This plate closes the arm clamp of a small quadcopter and carries its electronics. From the board stack's centre, x to the side and y to the tail, M3 arm bolts come up at (±7.9, -9.5), (±24.6, -17), (±7, 9) and (±20.7, 20.7) mm into press nuts with a 4.2 mm shank, 0.9 mm long, and a 6.3 mm flange. M3 standoffs stand on it at (±14.9, 31.7) and (±15.9, 79). Control boards sit on a 30.5 mm square, held by countersunk M3 screws from below, where the arms must lie flat. A video unit is held on a 25.5 mm square centred on y = 54.3, through 3.6 mm sleeves. The antenna holder's leg stands at y = 81, out to x = ±8. Anything beyond x = ±36 would stand in the propellers' air. At full thrust an arm pushes up on the plate's edge with about 83 N and pulls down at its inner bolt with 68 N. We need 2,000 a year.

The plate is flat with many holes, so I rout it from 2 mm phenolic laminate, which also insulates the electronics. It is about 62 mm wide at the front arm bolts, inside the 73 mm between the propellers, and narrows behind the arms to little more than the video unit.

The nut holes are 4.2 mm, and the 0.9 mm shanks stay inside the plate. The board screws get 90 degree sinks of 6.8 mm from below. These are 1.8 mm deep, so the heads lie flush and the arms lie flat. I leave out a second, 20 mm board pattern: its hole at (10, 10) would be 3.2 mm from the nut at (7, 9) and cut into that nut's seat.

The sleeve holes are 3.7 mm. Windows under the video unit and behind the stack save mass away from the bolts. Two pairs of slots, 2 mm wide, take cable ties.

The model, in CadQuery:

```python
"""Upper plate."""

import math
import cadquery as cq

UPPER_T = 2
FRONT_BOLTS = [(7.9, -9.5), (24.6, -17)]
REAR_BOLTS = [(7, 9), (20.7, 20.7)]
SHORT_POSTS = [(14.9, 31.7), (15.9, 79)]
STACK_PITCH = 30.5  # 30.5 mm board pattern; no spare 20 mm pattern, whose holes would open the seats of the inner press nuts
VIDEO_PITCH, VIDEO_Y = 25.5, 54.3  # 25.5 mm video unit pattern
M3_CLEAR = 3.2
NUT_HOLE = 4.2
SINK_D = 6.8  # ISO 10642 M3
UPPER_EDGE = [(0, -16, 6), (27.6, -25.5, 4), (31.6, -13.5, 4), (21.7, -6.5, 9), (21.7, 9, 14), (27, 18, 4), (20, 30, 8), (16.7, 40, 20), (16.7, 64, 10), (19.3, 71, 6),
              (19.3, 82.8, 3), (4.5, 82.8, 1.2), (2, 78.5, 2), (0, 78.5, 0)]
UPPER_CENTRE_WINDOWS = [[(0, 26.3, 1.5), (5, 31, 1.5), (0, 33, 3)], [(0, 47.5, 1.5), (8.8, 69, 2), (0, 73.5, 4)]]
UPPER_SIDE_WINDOWS = [[(2.5, 40.5, 1), (12, 50, 1.5), (11, 61.5, 1)]]
UPPER_SLOTS = [((18.4, -3.6), (20.4, -6.2)), ((7, 77.5), (9.5, 76.5))]
SLOT_W = 2
RIVET_HOLE = 3.7


def both_sides(points):
    """Each point, and its twin across the centre line."""
    return [(side * x, y) for x, y in points for side in (1, -1)]


def square(pitch, y=0):
    return both_sides([(pitch / 2, y - pitch / 2), (pitch / 2, y + pitch / 2)])


def other_side(corners):
    return [(-x, y, r) for x, y, r in reversed(corners)]


def whole(half):
    """A half outline that starts and ends on the centre line, completed."""
    return [c for c in half if c[0] or c[2]] + other_side([c for c in half if c[0]])


def outline(corners):
    """A closed wire through the corners, each rounded by its own radius."""
    points = [cq.Vector(x, y) for x, y, _ in corners]
    arcs = []
    for k, (point, (_, _, radius)) in enumerate(zip(points, corners)):
        back = (points[k - 1] - point).normalized()
        ahead = (points[(k + 1) % len(points)] - point).normalized()
        half = math.acos(back.dot(ahead)) / 2
        run = radius / math.tan(half)
        middle = point + (back + ahead).normalized() * (radius / math.sin(half) - radius)
        arcs.append((point + back * run, middle, point + ahead * run))
    wire = cq.Workplane("XY").moveTo(arcs[-1][2].x, arcs[-1][2].y)
    for start, middle, end in arcs:
        wire = wire.lineTo(start.x, start.y).threePointArc((middle.x, middle.y), (end.x, end.y))
    return wire.close()


def windows(centre=(), sides=(), slots=()):
    """A plate's windows: those on the centre line, those in pairs, and pairs of slots for cable ties."""
    cutters = [outline(whole(half)).extrude(UPPER_T) for half in centre]
    for corners in sides:
        cutters += [outline(corners).extrude(UPPER_T), outline(other_side(corners)).extrude(UPPER_T)]
    for (x0, y0), (x1, y1) in slots:
        length = math.hypot(x1 - x0, y1 - y0) + SLOT_W
        for side in (1, -1):
            angle = math.degrees(math.atan2(y1 - y0, side * (x1 - x0)))
            cutters.append(
                cq.Workplane("XY")
                .center(side * (x0 + x1) / 2, (y0 + y1) / 2)
                .slot2D(length, SLOT_W, angle)
                .extrude(UPPER_T)
            )
    return cutters


ARM_BOLTS = both_sides(FRONT_BOLTS + REAR_BOLTS)
STACK_HOLES = square(STACK_PITCH)
VIDEO_HOLES = square(VIDEO_PITCH, VIDEO_Y)

plate = outline(whole(UPPER_EDGE)).extrude(UPPER_T)
for window in windows(UPPER_CENTRE_WINDOWS, UPPER_SIDE_WINDOWS, UPPER_SLOTS):
    plate = plate.cut(window)

plate = (
    plate.faces(">Z").workplane(origin=(0, 0, 0))
    .pushPoints(ARM_BOLTS).hole(NUT_HOLE)
    .pushPoints(both_sides(SHORT_POSTS)).hole(M3_CLEAR)
    .pushPoints(VIDEO_HOLES).hole(RIVET_HOLE)
    .faces("<Z").workplane(origin=(0, 0, 0))
    .pushPoints(STACK_HOLES).cskHole(M3_CLEAR, SINK_D, 90)
)

result = plate
```
